Upper half of the electronics housing that hangs under a brick-built quadcopter. Datum: centre of the housing, z = 0 at the seam with the lower half, y to the rear.

- Above: brick plates press on at x = ±4 and ±12, y = ±16, from z = 8.8. Studs are 4.85 x 3 mm. Stay within 32 x 44 mm.
- Board: 29 mm wide, from y = -16.3 to 18.4, 0.8 mm thick, upper face at z = 1.9, screw holes at (5, -12.5) and (-5, 13.5) for 1.4 mm screws that enter 4.2 mm. A 2 mm foam pad, 12 mm square, lies on it, centred on x = 0, y = 0, and wants 30% squeeze.
- Sockets under the board, from z = 1.1 down: two on each side at y = ±11.6, 4.25 mm wide; one at the rear at x = 5, 6.2 mm wide.
- Front: 3 mm lamps at x = ±11.7, z = 0; a 2.8 mm opening at x = 0, z = 3.5, reached by a tongue on the lower half, 6.6 mm wide at its root.

100,000 a year, no side-moving mould parts.

Holes in the walls of a box normally need slides, so I put every opening on the parting. The end walls stop at the seam, which halves the lamp holes. A slot for the tongue brings the parting up to the front opening. The side walls run on 4.3 mm below the seam as skirts, and their socket notches are open at the bottom.

The shell is ABS, injection moulded, 31.8 x 39.8 mm with 1.2 mm walls; half rings round the lamps stand 1.3 mm out of the front. Eight hollow studs on its roof take the brick plates.

Inside, two 3.2 mm bosses and four ledges end at z = 1.9 and back the board from above. The bosses have 1.1 mm pilot holes, 5 mm deep, in which the screws cut their own thread. A ring 10 mm across ends 1.4 mm above the board, so it squeezes the 2 mm pad by 0.6 mm, which is the 30% asked for.

One hollow isn't round. The boss at (-5, 13.5) would cover the mouth of a round hollow in the stud at (-4, 16) by 0.26 mm, an undercut that can't leave the mould. So that hollow has a flat on the side of the boss, 1 mm from the stud's axis, which clears the boss by 0.04 mm.

CAD program (build123d, mm):

```python
"""Box shell."""

import functools
from build123d import *

PITCH = 8
PLAY = 0.2                      # between neighbouring plates
WALL = 1                        # least wall
BRICK_WALL = 1.2
DRAFT = 0.5
SOCKET_D = 4.8                  # circle between the ribs and pins under a brick plate
STUD_D = SOCKET_D + 0.05        # grips on the ribs by 0.05; the tools hold studs and ribs to 0.01
STUD_H = 3
STUD_EDGE = 0.4
STUD_CORE_D = 2.6
STUD_ROOF = 1.2
CORE_FLAT = 1                   # from a stud's axis to the flat in its hollow, where a boss stands close
ROOF_STUDS = 5
CROSS_STUDS = 4
RAIL_Y = 2 * PITCH
LEAD_IN = 0.3
BOX_W, BOX_L = CROSS_STUDS * PITCH - PLAY, ROOF_STUDS * PITCH - PLAY
BOX_TOP, BOX_BOTTOM, SKIRT_BOTTOM = 8.8, -4.5, -4.3
BOX_WALL = 1.2
SEAM_PLAY = 0.15
TONGUE_ROOT, TONGUE_TIP, PORT_Z, PORT_D = 6.6, 5.2, 3.5, 2.8
LAMP_X, LAMP_RING_D, LAMP_RING_H, LAMP_HOLE_D = 11.7, 5.4, 1.3, 3.3
SOCKET_NOTCH_W = 4.7
BATTERY_NOTCH_W = 6.6
SCREWS = ((5, -12.5), (-5, 13.5))
SCREW_PILOT_D = 1.1
SCREW_PILOT_DEPTH = 5
BOSS_D = 3.2
LEDGE_Y, LEDGE_REACH, LEDGE_T = 7, 1.6, 1.3
BOARD_T = 0.8
BOARD_FACE = 1.1
BOARD_BACK = BOARD_FACE + BOARD_T
PAD_SEAT_D, PAD_GAP = 10, 1.4   # squeezes it by 30%
MOTOR_SOCKET_Y = 11.6
BATTERY_SOCKET_X = 5
BATTERY_CONNECTOR = dict(pitch=2, pin=0.8, drill=1.1, back=1.3, front=5.6, width=6.2, height=3.6, head=10, head_h=4)          # 2 mm BT2.0
ON_BASE = (Align.CENTER, Align.CENTER, Align.MIN)


def row(count, centre=0):
    return [(centre + (k - (count - 1) / 2) * PITCH, 0) for k in range(count)]


@functools.cache
def stud():
    with BuildPart() as part:
        Cylinder(STUD_D / 2, STUD_H, align=ON_BASE)
        fillet(part.edges().sort_by(Axis.Z)[-1], STUD_EDGE)
    return part.part


@functools.cache
def stud_core():
    """The hollow under a stud, from the underside of the wall that carries it."""
    with BuildPart() as part:
        with BuildSketch(Plane.XY.offset(-BRICK_WALL)):
            Circle(STUD_CORE_D / 2)
        extrude(amount=BRICK_WALL + STUD_H - STUD_ROOF, taper=2 * DRAFT)
    return part.part


BOX_STUDS = [(x, side * RAIL_Y) for x, _ in row(CROSS_STUDS) for side in (-1, 1)]
LAMPS = [(-LAMP_X, 0), (LAMP_X, 0)]
FRONT = Plane.XZ.offset(BOX_L / 2)


def lamp_rings(side):
    """The upper (1) or lower (-1) halves of the raised rings round the lamps."""
    with BuildPart() as part:
        with BuildSketch(FRONT.offset(-BOX_WALL / 2)):
            with Locations(LAMPS):
                Circle(LAMP_RING_D / 2)
        extrude(amount=LAMP_RING_H + BOX_WALL / 2)
        fillet(part.edges().group_by(Axis.Y)[0], LEAD_IN)
        split(bisect_by=Plane.XY, keep=Keep.TOP if side > 0 else Keep.BOTTOM)
    return part.part


def front_holes():
    """The two lamp holes on the seam, and the front opening at the tip of the tongue."""
    with BuildPart() as part:
        with BuildSketch(FRONT):
            with Locations(LAMPS):
                Circle(LAMP_HOLE_D / 2)
            with Locations((0, PORT_Z)):
                Circle(PORT_D / 2)
        extrude(amount=2 * BOX_WALL, both=True)
    return part.part


def tongue_outline(grow):
    with BuildSketch(FRONT) as sketch:
        Polygon((-TONGUE_ROOT / 2 - grow, 0), (TONGUE_ROOT / 2 + grow, 0), (TONGUE_TIP / 2 + grow, PORT_Z + grow), (-TONGUE_TIP / 2 - grow, PORT_Z + grow), align=None)
    return sketch.sketch


def socket_notches():
    """Openings for the four motor sockets in the skirts."""
    with BuildPart() as part:
        with BuildSketch(Plane.YZ):
            with Locations((-MOTOR_SOCKET_Y, BOARD_FACE + PLAY), (MOTOR_SOCKET_Y, BOARD_FACE + PLAY)):
                Trapezoid(SOCKET_NOTCH_W + PLAY, BOARD_FACE - BOX_BOTTOM + PLAY, 90 - 2 * DRAFT, align=(Align.CENTER, Align.MAX))
        extrude(amount=BOX_W / 2 + BOX_WALL, both=True)
    return part.part


def battery_notch():
    with BuildPart() as part:
        with Locations((BATTERY_SOCKET_X, BOX_L / 2, BOARD_FACE + PLAY)):
            Box(BATTERY_NOTCH_W, 3 * BOX_WALL, BATTERY_CONNECTOR["height"] + 2 * PLAY, align=(Align.CENTER, Align.CENTER, Align.MAX))
    return part.part


ceiling = BOX_TOP - BOX_WALL
with BuildPart() as part:
    with BuildSketch(Plane.XY.offset(SKIRT_BOTTOM)):
        Rectangle(BOX_W, BOX_L)
    extrude(amount=BOX_TOP - SKIRT_BOTTOM, taper=DRAFT)
    chamfer(part.edges().group_by(Axis.Z)[-1], LEAD_IN)
    with BuildSketch(Plane.XY.offset(SKIRT_BOTTOM)):
        Rectangle(BOX_W - 2 * BOX_WALL, BOX_L - 2 * BOX_WALL)
    extrude(amount=ceiling - SKIRT_BOTTOM, taper=DRAFT, mode=Mode.SUBTRACT)
    # the end walls stop at the seam; the side walls run on as skirts
    with BuildSketch(Plane.XY.offset(SKIRT_BOTTOM)):
        Rectangle(BOX_W - 2 * BOX_WALL, 2 * BOX_L)
    extrude(amount=-SKIRT_BOTTOM, taper=DRAFT, mode=Mode.SUBTRACT)
    add(lamp_rings(1))
    extrude(tongue_outline(SEAM_PLAY), amount=2 * BOX_WALL, both=True, mode=Mode.SUBTRACT)
    add([front_holes(), socket_notches(), battery_notch()], mode=Mode.SUBTRACT)
    with Locations([(*p, BOX_TOP) for p in BOX_STUDS]):
        add(stud())
        add(stud_core(), mode=Mode.SUBTRACT)
    # a flat in the hollow beside the rear boss, which would cover part of a round mouth
    with BuildSketch(Plane((*BOX_STUDS[3], ceiling), x_dir=Vector(*SCREWS[1]) - Vector(*BOX_STUDS[3]), z_dir=(0, 0, 1))):
        with Locations((CORE_FLAT, 0)):
            Rectangle(WALL / 2, STUD_CORE_D, align=(Align.MIN, Align.CENTER))
    extrude(amount=BRICK_WALL + STUD_H - STUD_ROOF / 2, taper=-2 * DRAFT)
    # screw bosses and four ledges carry the board
    with BuildSketch(Plane.XY.offset(BOARD_BACK)):
        with Locations(SCREWS):
            Circle(BOSS_D / 2)
        with GridLocations(BOX_W - 2 * BOX_WALL - LEDGE_REACH + BOX_WALL / 2, 2 * LEDGE_Y, 2, 2):
            Rectangle(LEDGE_REACH + BOX_WALL / 2, LEDGE_T)
    extrude(amount=ceiling - BOARD_BACK, taper=-DRAFT)
    # ring that presses the foam pad on the board
    with BuildSketch(Plane.XY.offset(BOARD_BACK + PAD_GAP)):
        Circle(PAD_SEAT_D / 2)
        Circle(PAD_SEAT_D / 2 - WALL, mode=Mode.SUBTRACT)
    extrude(amount=ceiling - BOARD_BACK - PAD_GAP, taper=-DRAFT)
    with Locations([(*p, BOARD_BACK) for p in SCREWS]):
        Cylinder(SCREW_PILOT_D / 2, SCREW_PILOT_DEPTH, align=ON_BASE, mode=Mode.SUBTRACT)
        Cone(SCREW_PILOT_D / 2 + PLAY, SCREW_PILOT_D / 2, PLAY, align=ON_BASE, mode=Mode.SUBTRACT)

result = part.part
```
